- Job: give M4 screws a full thread on a welded frame of thin steel tube, and hold panels and plates at their distance from it.
- Datum: the boss's outer end, against which the sheet is clamped.
- The frame's face lies 10.5 mm behind it in 26 places, and the face of a 2 mm steel bracket in two more.
- In the other four, the boss sits in a 12.1 mm hole through a 2 mm tube wall, with its end level with the tube's outside. The tube is 30 mm deep.
- Screws: M4, reaching 6.5 to 8.5 mm past the datum.
- Load: at worst, half of a chamber estimated at 23 kg hangs on three screws, so 38 N across each, besides the tightening of the screw.
- Panels come off for service, so the thread is used repeatedly.
- The frame is welded and then coated.
- 4,800 a year.

A 2 mm tube wall holds fewer than three turns of an M4 thread, at 0.7 mm pitch. That is poor for screws that come out at every service. This boss gives the longest screws 8.5/0.7 = 12 turns.

I turn it from S235 bar, which welds to the frame's tube. It is a plain cylinder, 12 mm in diameter and 10.5 mm long, threaded M4 right through. The length equals the gap between sheet and frame, so the boss is also the spacer and the screw can't pull the sheet hollow. The longest screw still ends 2 mm short of the far end, so it never meets the tube.

The 12 mm diameter leaves 4 mm of wall round the thread and fits the 12.1 mm holes, where the boss is welded in and dressed flush. One size serves all 32 places. Tumbling removes the burrs before welding.

The model, in build123d:

```python
"""Panel boss."""

from build123d import *

SHEET = 1.5
PANEL_DEPTH = 12
BOSS_D, BOSS_L = 12, PANEL_DEPTH - SHEET


def outline(plane, corners):
    """A polygon; a corner's third number is its radius or, if negative, its chamfer."""
    with BuildSketch(plane) as sketch:
        Polygon(*[corner[:2] for corner in corners], align=None)
        for u, v, size in (corner for corner in corners if len(corner) > 2 and corner[2]):
            (fillet if size > 0 else chamfer)(sketch.vertices().sort_by_distance((u, v, 0))[0], abs(size))
    return sketch.sketch


def oblong(us, vs, radius=0):
    return [(us[0], vs[0], radius), (us[1], vs[0], radius), (us[1], vs[1], radius), (us[0], vs[1], radius)]


def turned(axis, profile, mode=Mode.ADD):
    """Revolves corners (radius, place along the axis) about Y or Z."""
    revolve(outline(Plane.XY if axis == "Y" else Plane.XZ, profile), Axis.Y if axis == "Y" else Axis.Z, mode=mode)


def sleeve(axis, bore, d, span, mode=Mode.ADD, edge=0):
    turned(axis, oblong((bore / 2, d / 2), span, -edge), mode)


with BuildPart() as part:
    sleeve("Z", 4, BOSS_D, (-BOSS_L, 0))

result = part.part
```
